The encoder of a servo motor sits in a cast chamber that is open at the rear. Your part shuts it, and comes off whenever an encoder is changed.

Take the chamber's rear face as z = 0, z rearward, y up, origin on the motor's axis. The casting's outline is a 93 mm circle with a flat top, 62 mm wide at y = 47.5. The connectors' pad, 30 mm wide, stands 1.5 mm above that flat. The opening is 85 mm round, and also reaches up to y = 44 over a width of 55 mm. Four M3 threads, 7 mm deep, lie 37.5 mm from the axis, at 30° above and below the horizontal on both sides. They lie inside the sealing line, in 6.5 mm bosses tied to the wall. Four ribs also stand in the opening: two at the bottom, 30° to either side, 10 mm wide and in to 39.8 mm from the axis; and two at the top, 5.5 mm wide at x = ±11.3, down to y = 41.4. The encoder ends 6.5 mm before the face.

It must keep out dust and water jets (IP65) at up to 125 °C, and must not be fitted upside down. We need 8,000 a year.

A shallow lid is enough, since the encoder stays clear of the face. It is die cast in A380 with groove and holes cored, and tumbled, so nothing is machined. Straight screw holes and counterbores would drag on their cores, so both open toward the rear by 2° a side: the hole from 3.4 mm at the front face to 3.53 mm, and the counterbore from 6.5 mm at its floor to 6.65 mm.

The lid is 4 mm thick and follows the casting's outline, but for the connectors' pad. A 62 mm hollow leaves a wall of 2.5 mm in the middle. The groove runs 2.2 mm inside the outline and is 1.15 mm deep, which squeezes a 1.5 mm O-ring by 23%.

Because the screws lie inside that ring, each needs a sealing washer. Counterbores 2.2 mm deep sink a 0.5 mm washer and a 1.65 mm button head.

Three lips centre the lid in the 85 mm opening, with 0.2 mm of play to the left, right and bottom. Upward they would let it move about 0.8 mm, but the screws stop it after 0.2 mm in their 3.4 mm holes. The screw pattern would also fit upside down. A 4 mm peg at (20, 40) prevents that: it drops into the chamber's upper corner, but lands on the rim if the lid is turned over.

The part in CadQuery (millimetres):

```python
"""Cover."""

import math
import cadquery as cq

FRAME = 95  # the motor's frame, across its flats
HALF = FRAME / 2  # height of the flat top above the axis
BARREL_D = 93  # the round of the outline
FLAT, FLAT_LEAN = 62, 2  # width of the flat top, and the lean of its flanks in degrees
CORNER_BLEND, EDGE_BLEND = 1.5, 0.5
COVER_T = 4
M3_CLEAR = 3.4
FACE_DRAFT = 2
STEEP_DRAFT = 5
CAST_BLEND = 1.2
REAR_ROOM_D = 85
COVER_SCREW_R = 37.5
COVER_SCREW_ANGLE = 30
COVER_WALL, COVER_INSIDE = 2.5, 62
COVER_SINK, COVER_SINK_D = 2.2, 6.5
LIP_H, LIP_ARC, COVER_PLAY = 2.5, 30, 0.4  # three lips centre the cover
COVER_PEG_AT, COVER_PEG_D = (20, 40), 4  # it lands on the rim if the cover is the wrong way round
COVER_GLAND_DEPTH = 1.15
COVER_GLAND_W = 2.1
COVER_GLAND_AT, COVER_GLAND_BEND = 2.2, 4.5  # the groove's middle from the outline, and its corners


def tan(degrees):
    return math.tan(math.radians(degrees))


def polar(r, degrees):
    return r * math.cos(math.radians(degrees)), r * math.sin(math.radians(degrees))


COVER_ANGLES = [a + b for a in (0, 180) for b in (COVER_SCREW_ANGLE, -COVER_SCREW_ANGLE)]
COVER_SCREWS = [polar(COVER_SCREW_R, a) for a in COVER_ANGLES]


def turned(points):
    """A solid turned about Z from (radius, z) corners."""
    return cq.Workplane("XZ").polyline(points).close().revolve(360, (0, 0, 0), (0, 1, 0))


def bar(width, top, lean):
    """Closed outline of a bar from the axis up to top, of that width there, with leaning flanks."""
    root = width / 2 + top * tan(lean)
    return [(root, 0), (width / 2, top), (-width / 2, top), (-root, 0), (root, 0)]


def arc_slot(inner, outer, start, stop, blend):
    middle = (start + stop) / 2
    outline = (
        cq.Workplane("XY")
        .moveTo(*polar(inner, start))
        .lineTo(*polar(outer, start))
        .threePointArc(polar(outer, middle), polar(outer, stop))
        .lineTo(*polar(inner, stop))
        .threePointArc(polar(inner, middle), polar(inner, start))
        .close()
    )
    return cq.Sketch().face(outline.val()).vertices().fillet(blend).reset()


def barrel_section():
    """The round of the rear casting with its flat top."""
    return (
        cq.Sketch()
        .circle(BARREL_D / 2)
        .polygon(bar(FLAT, HALF, FLAT_LEAN))
        .clean()
        .reset()
        .vertices(">>Y[-2]")
        .fillet(CORNER_BLEND)
        .reset()
        .vertices(">Y")
        .fillet(EDGE_BLEND)
        .reset()
    )


def cover_gland(grow=0):
    """What the middle line of the cover's O-ring encloses, or a line so far outside it."""
    inset = COVER_GLAND_AT - grow
    return (
        cq.Sketch()
        .circle(BARREL_D / 2 - inset)
        .polygon(bar(FLAT - 2 * inset, HALF - inset, FLAT_LEAN))
        .clean()
        .reset()
        .vertices(">>Y[-2]")
        .fillet(COVER_GLAND_BEND - grow)
        .reset()
        .vertices(">Y")
        .fillet(COVER_GLAND_BEND + grow)
        .reset()
    )


def make_cover():
    """z = 0 is the face that bears on the rear casting."""
    floor, seat, lip = COVER_T - COVER_WALL, COVER_T - COVER_SINK, (REAR_ROOM_D - COVER_PLAY) / 2

    groove_core = (
        cq.Workplane("XY")
        .placeSketch(cover_gland(-COVER_GLAND_W / 2))
        .extrude(COVER_GLAND_DEPTH, taper=-FACE_DRAFT)
    )
    groove = (
        cq.Workplane("XY")
        .placeSketch(cover_gland(COVER_GLAND_W / 2))
        .extrude(COVER_GLAND_DEPTH, taper=FACE_DRAFT)
        .cut(groove_core)
    )

    # with its counterbore; both open toward the rear, to leave their core, and the cut runs on past the face
    screw_hole = turned([
        (0, 0),
        (M3_CLEAR / 2, 0),
        (M3_CLEAR / 2 + seat * tan(FACE_DRAFT), seat),
        (COVER_SINK_D / 2, seat),
        (COVER_SINK_D / 2 + 2 * COVER_SINK * tan(FACE_DRAFT), seat + 2 * COVER_SINK),
        (0, seat + 2 * COVER_SINK),
    ])

    inside = (
        turned([(0, 0), (COVER_INSIDE / 2 + floor, 0), (COVER_INSIDE / 2, floor), (0, floor)])
        .faces(">Z")
        .edges()
        .fillet(CAST_BLEND)
    )

    cover = (
        cq.Workplane("XY")
        .placeSketch(barrel_section())
        .extrude(COVER_T, taper=FACE_DRAFT)
        .cut(inside)
        .cut(groove)
    )

    centring_lip = (
        cq.Workplane("XY")
        .placeSketch(arc_slot(lip - COVER_WALL, lip, -LIP_ARC / 2, LIP_ARC / 2, 1))
        .extrude(-LIP_H, taper=STEEP_DRAFT)
    )
    for angle in (180, 270, 360):
        cover = cover.union(centring_lip.rotate((0, 0, 0), (0, 0, 1), angle))

    peg = (
        cq.Workplane("XY")
        .moveTo(*COVER_PEG_AT)
        .circle(COVER_PEG_D / 2)
        .extrude(-LIP_H, taper=STEEP_DRAFT)
    )
    cover = cover.union(peg)

    for x, y in COVER_SCREWS:
        cover = cover.cut(screw_hole.translate((x, y, 0)))
    return cover


result = make_cover()
```
